A pellet dryer's cleaning door carries an insulated plug that fills the doorway. This part is the plug's inner face, which touches the pellets.

Datum: the barrel's axis and the doorway's middle.
- Barrel wall: inside radius 262 mm. The face must continue it, so that nothing lodges there.
- Doorway: 206 mm high and ±20° wide. Hot, it sinks by up to 1.1 mm against the door.
- Smallest pellet: 2.5 mm.
- Sight tube: passes through the face, 19 × 172 mm outside with round ends, upright, its centre 4 mm below the middle. Fibres from the insulation behind must not get past it.
- Thin walls behind all four edges carry the face.
- Load: pellets of 0.65 kg/L, up to 550 mm above the doorway's lower edge.
- 140 °C; wiped at each colour change.
- 800 a year.

To leave no pocket for old resin, the face takes the barrel's own inside radius, 262 mm. It is laser-cut from 1.21 mm 304 stainless, rolled, and left bare because pellets rub on it.

It is 203 mm high and spans ±19.6°. That leaves 1.5 mm above and below, more than the 1.1 mm by which the doorway sinks, and 1.8 mm at each side. Cold and centred, all these gaps are narrower than the smallest pellet. Hot, the doorway's sinking opens the gap below, and the face's own growth takes back 0.2 mm: 1.5 + 1.1 − 0.2 = 2.4 mm. A door hung more than 0.1 mm too high then lets the smallest pellets in, and its hinge screws alone have 0.25 mm of play each way. So the face as drawn is too short: its lower edge must lie 0.5 mm lower, with all else in place. The gap below is then 1.0 mm cold and 1.0 + 1.1 − 0.2 = 1.9 mm hot, which leaves 0.6 mm for a door hung too high.

The slot is 19.2 × 172.2 mm, only 0.1 mm clear of the sight tube all round, so a seal weld can close it and keep the fibres in.

If the pellets pressed like a liquid, they would give 650 × 9.81 × 0.55 = 3.5 kPa. The face spans about 80 mm from the tube to each side wall. As a flat strip it would be stressed to 0.0035 × 80²/8 ÷ (1.21²/6) = 11 MPa, far below the steel's yield.

The model, in build123d:

```python
"""Door liner. The face of the door's plug, flush with the barrel's liner, so that no pellets lodge in the doorway."""

import math
from build123d import *

G18 = 1.21
LINER_R = 262
PLUG_H, PLUG_HALF, SIGHT_TUBE = 203, 19.6, (1, 15.875)
WINDOW_DROP = 4
SLOT_W, SLOT_H = 17, 170
LID_R = 297
ADD = Mode.ADD
CUT = Mode.SUBTRACT


def corners(w, h, at=(0, 0)):
    return [(at[0] + i * w / 2, at[1] + j * h / 2) for i, j in ((-1, -1), (1, -1), (1, 1), (-1, 1))]


def oblong(w, h, r=0, at=(0, 0)):
    return [(u, v, r) for u, v in corners(w, h, at)]


def outline(points):
    """A sketch through corners (u, v) or (u, v, radius)."""
    runs = []
    for before, here, after in zip(points[-1:] + points[:-1], points, points[1:] + points[:1]):
        p = Vector(*here[:2])
        if len(here) > 2 and here[2]:
            a, b = (Vector(*before[:2]) - p).normalized(), (Vector(*after[:2]) - p).normalized()
            r, half = here[2], math.radians(a.get_angle(b)) / 2
            runs.append((p + a * (r / math.tan(half)), p + (a + b).normalized() * (r / math.sin(half) - r), p + b * (r / math.tan(half))))
        else:
            runs.append((p,))
    edges = []
    for run, following in zip(runs, runs[1:] + runs[:1]):
        if len(run) == 3:
            edges.append(Edge.make_three_point_arc(*run))
        if (following[0] - run[-1]).length > 1e-6:
            edges.append(Edge.make_line(run[-1], following[0]))
    return Face(Wire(edges))


def prism(points, start, end, along="Z", mode=ADD):
    """Extrudes a sketch along X (drawn in y, z), Y (in x, z) or Z (in x, y)."""
    plane, way = {"X": (Plane.YZ, (1, 0, 0)), "Y": (Plane.XZ, (0, 1, 0)), "Z": (Plane.XY, (0, 0, 1))}[along]
    extrude(Pos(Vector(way) * start) * (plane * outline(points)), end - start, dir=way, mode=mode)


def swung(points, first, last, mode=ADD):
    """Revolves a section (r, z) between two angles counted from the front."""
    revolve(Rot(0, 0, first - 90) * (Plane.XZ * outline(points)), Axis.Z, last - first, mode=mode)


def wall(r0, r1, z0, z1):
    return [(r0, z0), (r1, z0), (r1, z1), (r0, z1)]


def sight_slot(z, grow=0):
    prism(oblong(SLOT_W + 2 * grow, SLOT_H + 2 * grow, SLOT_W / 2 + grow, (0, z)), -LID_R, 10 - LINER_R, "Y", CUT)


with BuildPart() as part:
    swung(wall(LINER_R, LINER_R + G18, -PLUG_H / 2, PLUG_H / 2), -PLUG_HALF, PLUG_HALF)
    sight_slot(-WINDOW_DROP, SIGHT_TUBE[0] + 0.1)

result = part.part
```
